Thirty times a year we need the bench top of a tester cabinet, 820 wide and 850 deep with corners of radius 28. Take x from its middle, y from its front edge, z 0 as its top. It lies on rails at y 60 and 790, held by M6 screws from below at x ±300. M5 screw heads beneath, at x ±300, y 20 and 830, locate the tops of the front and back panels, whose weight the frame carries. M5 screws pass up through it into a device box at x −262 and 284, y 389 and 629, and into side housings at x −324.5 and 346.5, y 300 and 700. Cable bundles up to 34 thick rise at (11, 690), (−345, 400) and (345, 420). It must carry 300 N anywhere, be earthed, and give operators' arms no sharp edge.

The top has to take threads from below without showing them, so a solid plate suits better than folded sheet. In aluminium 15 mm thick it weighs 28 kg; steel would weigh 82.

Under 300 N at mid-span, over the 730 between the rails, it sags about 0.15 mm as a simple beam. Thickness is really set by the threads. The M6 holes end 12.5 deep with their core, which leaves 2.5 mm of unbroken top. I finish the core flat with an end mill, as a drill's point would go 1.5 deeper.

I rout it from plate of its own thickness, so neither face needs machining, then turn it over to round the top edge to 3 mm. The upward screws get 5.5 mm clearance holes, and the cable bundles 40 mm holes. The cable holes have no grommets, and square rims could cut into the cables' insulation, so both rims of all three are rounded to 2 mm: the lower ones before I turn the plate over, the upper ones after. White powder coat goes on after the M4 earth stud, which the program leaves out, is welded underneath at (−330, 560); stud and threads are masked.

CAD program (CadQuery, mm):

```python
"""Worktop."""

import cadquery as cq


def about(size, middle=0):
    return middle - size / 2, middle + size / 2


def grid(us, vs):
    return [(u, v) for u in us for v in vs]


def moved(points, du=0, dv=0):
    return [(u + du, v + dv) for u, v in points]


PITCH = {2.5: 0.45, 3: 0.5, 4: 0.7, 5: 0.8, 6: 1, 8: 1.25, 10: 1.5, 16: 2}
CLEAR = {2.5: 2.9, 3: 3.4, 4: 4.5, 5: 5.5, 6: 6.6, 8: 9, 10: 11}
SKIN = 1.5
TESTER_W = 820
TESTER_D = 850
TESTER_R = 28
WORKTOP_T = 15
WORKTOP_EDGE = 3
RACK_YS = (60, 790)
PANEL_PIN_Y = 20
WORKTOP_SCREW_XS = (-300, 300)
CHEEKS = {-1: (115, 30), 1: (93, 42)}  # width, and the width of the outer facet
CHEEK_FOOT_YS = (300, 700)
CHEEK_FOOT_SCREW = 28
HOOD_X = 11
FIXTURE_W = 570
FIXTURE_SPAN = (296, 722)
FIXTURE_T = 2
FIXTURE_BAR = 20
WORKTOP_CABLE_HOLES = [(11, 690), (-345, 400), (345, 420)]
WORKTOP_CABLE_EDGE = 2


def drill(body, points, d, depth):
    """Holes from the underside up."""
    return body.pushPoints(points).circle(d / 2).cutBlind(depth)


def tap(body, points, size, depth):
    """A blind thread, with its core hole three pitches deeper."""
    body = drill(body, points, size, depth)
    return drill(body, points, size - PITCH[size], depth + 3 * PITCH[size])


def cheek_inner_x(side):
    return side * (TESTER_W / 2 - CHEEKS[side][0])


def cheek_foot_screws():
    return [(cheek_inner_x(side) + side * (SKIN + CHEEK_FOOT_SCREW), y) for side in CHEEKS for y in CHEEK_FOOT_YS]


FIXTURE_Y, FIXTURE_BAR_XS = sum(FIXTURE_SPAN) / 2, about(FIXTURE_W - 2 * FIXTURE_T - FIXTURE_BAR, HOOD_X)
FIXTURE_BAR_SCREWS = grid((0,), (-120, 120))


def fixture_bar_screws():
    return [p for x in FIXTURE_BAR_XS for p in moved(FIXTURE_BAR_SCREWS, x, FIXTURE_Y)]


def panel_pins():
    return grid(WORKTOP_SCREW_XS, (PANEL_PIN_Y, TESTER_D - PANEL_PIN_Y))


def make_worktop():
    """z = 0 is its top."""
    body = (
        cq.Workplane("XY", origin=(0, 0, -WORKTOP_T))
        .box(TESTER_W, TESTER_D, WORKTOP_T, centered=(True, False, False))
        .edges("|Z")
        .fillet(TESTER_R)
        .faces(">Z")
        .edges()
        .fillet(WORKTOP_EDGE)
    )
    body = tap(body, grid(WORKTOP_SCREW_XS, RACK_YS), 6, 9.5)
    body = tap(body, panel_pins(), 5, 9)
    body = drill(body, cheek_foot_screws() + fixture_bar_screws(), CLEAR[5], WORKTOP_T)
    body = drill(body, WORKTOP_CABLE_HOLES, 40, WORKTOP_T)
    rims = body.edges("%CIRCLE").filter(lambda e: abs(e.radius() - 40 / 2) < 0.01)
    return rims.fillet(WORKTOP_CABLE_EDGE)  # both rims, to spare the cables


result = make_worktop()
```
